A small rail robot has two toothed belts running in front of an upright plate, with electric leads crossing just above them. This part keeps the leads off the belts; a closed drum round them all keeps fingers out while the robot runs.

Datum: robot's mid-plane x = 0, drum's axis y = 0 (plus toward the plate), rail's axis z = 0. Millimetres.
- Plate's front face at y = −16, with M3 threads at x = ±54, z = 40.
- Pulleys, belts and idlers fill x ±47, y −38.7 to −16, z 29.5 to 53.2.
- A servo stands in front, its back at y = −40.4: its case from x = −17 to 23, its lugs and their screws out to −24 and 30, but only above z = 51.
- With the part fitted, a key must reach the idler screws at x = ±25.5, z = 45.2 from the front.
- Leads lie on top, from z = 56 up, and turn down in front beyond x = ±33.
- Two screw heads, 5.7 mm across, stand on the plate's front face at x = ±19.5, z = 58, and a cable clip at x = 11 hangs down to z = 55.4.
- A control board below reaches z = 22.
- Indoors; 10 a year.

The belts need a roof, two ends and some front, but the servo and the key both want the middle of the front. So this is a hood, open below and toward the plate, with its front wall cut away over the middle 62 mm. There the roof also stops at y = −39, which leaves 1.4 mm to the servo. The hood is no finger guard: beside the servo a gap of 14 mm opens on a belt and its idler, so the robot must be switched off before its drum is taken off.

Sintered nylon suits ten a year: there is no tool to pay for, and the open shape lets the powder out. Walls are 1.2 mm, since the hood carries only leads. The roof's underside at z = 53.8 clears the highest idler by 0.6 mm, and its top at 55 lies just under the leads. The top clears the two screw heads on the plate by only 0.15 mm, and sintering may raise it by 0.3 mm; if it touches them, the hood is set down by the 0.2 mm of play in its screw holes. The upper front edge has a 2 mm radius where the leads turn down over it. Two tabs, 10 × 10 × 3 mm with 3.4 mm holes, stand outside the ends, so both screws are reached from the front.

CAD program (FreeCAD, mm):

```python
"""Belt guard. A hood over both belts; the leads run on its roof. It is open in the middle, for the yaw servo and for a key to the idlers."""

import FreeCAD as App
import Part
from FreeCAD import Vector

PLATE_T = 6
FRONT_Y = -10
BELT_GUARD_X, BELT_GUARD_TOP, BELT_GUARD_BOTTOM, BELT_GUARD_FRONT, BELT_GUARD_WALL, BELT_GUARD_GAP, BELT_GUARD_SCREW = 50, 55, 28, -41, 1.2, 31, (54, 40)
GUARD_TAB_W = 10
GUARD_TAB_T = 3
CLEAR = {2: 2.4, 2.5: 2.9, 3: 3.4, 4: 4.5, 5: 5.5, 8: 9}
Y = Vector(0, 1, 0)
SIDES = (-1, 1)

BELT_GUARD_SCREWS = [(s * BELT_GUARD_SCREW[0], BELT_GUARD_SCREW[1]) for s in SIDES]

plate, wall = FRONT_Y - PLATE_T, BELT_GUARD_WALL
depth, height = plate - BELT_GUARD_FRONT, BELT_GUARD_TOP - BELT_GUARD_BOTTOM

guard = Part.makeBox(2 * BELT_GUARD_X, depth, height, Vector(-BELT_GUARD_X, BELT_GUARD_FRONT, BELT_GUARD_BOTTOM))
front_top = [e for e in guard.Edges
             if abs(e.CenterOfMass.y - BELT_GUARD_FRONT) < 1e-4 and abs(e.CenterOfMass.z - BELT_GUARD_TOP) < 1e-4]
guard = guard.makeFillet(2, front_top)

for x, z in BELT_GUARD_SCREWS:
    tab = Part.makeBox(GUARD_TAB_W, GUARD_TAB_T, GUARD_TAB_W,
                       Vector(x - GUARD_TAB_W / 2, plate - GUARD_TAB_T, z - GUARD_TAB_W / 2))
    hole = Part.makeCylinder(CLEAR[3] / 2, GUARD_TAB_T, Vector(x, plate - GUARD_TAB_T, z), Y)
    guard = guard.fuse(tab).cut(hole)

inside = Part.makeBox(2 * (BELT_GUARD_X - wall), depth - wall, height - wall,
                      Vector(-(BELT_GUARD_X - wall), BELT_GUARD_FRONT + wall, BELT_GUARD_BOTTOM))
gap = Part.makeBox(2 * BELT_GUARD_GAP, depth, height,
                   Vector(-BELT_GUARD_GAP, BELT_GUARD_FRONT + 2 - depth, BELT_GUARD_BOTTOM))
guard = guard.cut(inside).cut(gap).removeSplitter()

result = guard
Part.show(result)
```
